- On a rod chuck, a spring pushes a release sleeve upward. This part stops the sleeve, guides its upper end and must come off for cleaning.
- It sits on the chuck shaft's nose, 35.95 mm in diameter. Datum: the nose's tip, measured downward.
- The sleeve must stop at 30. Its bore is 64.1 mm above that shoulder and 48 below. At rest its rim is at 17; the operator pushes it 10 further down.
- Two 6 x 16 mm pins fit radial pockets in the nose, opposite each other at 12. Their inner ends lie 13 from the axis.
- A 58 x 3 mm elastic ring is available to keep the pins in.
- Load: 500 N upward when the sleeve snaps back. 25 rpm, grit and rain. 100 a year.

The part is a thick ring, so I turn it from 42CrMo4, whose strength suits a face that the sleeve strikes at every rod change.

Its bore is 36.05 mm, 0.1 over the nose. Outside it is 64 mm, which guides the sleeve with the same play. It runs from the tip down to 30, and its lower face is the stop: it catches the sleeve's shoulder between 48 and 63 mm in diameter.

One 6.1 mm hole drilled right across takes both pins. They share 500 N over two sections of 28 mm², about 9 MPa. Each pin ends 29 mm from the axis, and a groove 3.2 mm wide with a 59.5 mm root runs over them. The elastic ring lies in it and holds them in.

The groove sits at 12, above the sleeve's rim at 17, so the ring can be rolled off with the sleeve at rest. The pins still carry the spring's push, so the sleeve must be held down while a magnet draws them and the retainer is lifted off, and then let up slowly; otherwise the spring throws both parts upward.

The model, in CadQuery:

```python
"""Retainer. z points up along the chuck's axis; the nose's tip, the brief's datum, is at z = 182."""

import cadquery as cq

LOCK_BORE = 36.05
SLEEVE_GUIDE = 64
PIN_Z = 170

# (diameter, z) points
groove = [(SLEEVE_GUIDE, PIN_Z - 1.6), (59.5, PIN_Z - 1.6), (59.5, PIN_Z + 1.6), (SLEEVE_GUIDE, PIN_Z + 1.6)]
profile = [(LOCK_BORE, 152), (SLEEVE_GUIDE - 1, 152), (SLEEVE_GUIDE, 152.5), *groove, (SLEEVE_GUIDE, 178), (56, 182), (LOCK_BORE, 182)]

pin_hole = cq.Workplane("XZ").center(0, PIN_Z).circle(6.1 / 2).extrude(SLEEVE_GUIDE, both=True)

result = (
    cq.Workplane("XZ")
    .polyline([(d / 2, z) for d, z in profile])
    .close()
    .revolve(360, (0, 0, 0), (0, 1, 0))
    .cut(pin_hole)
)
```
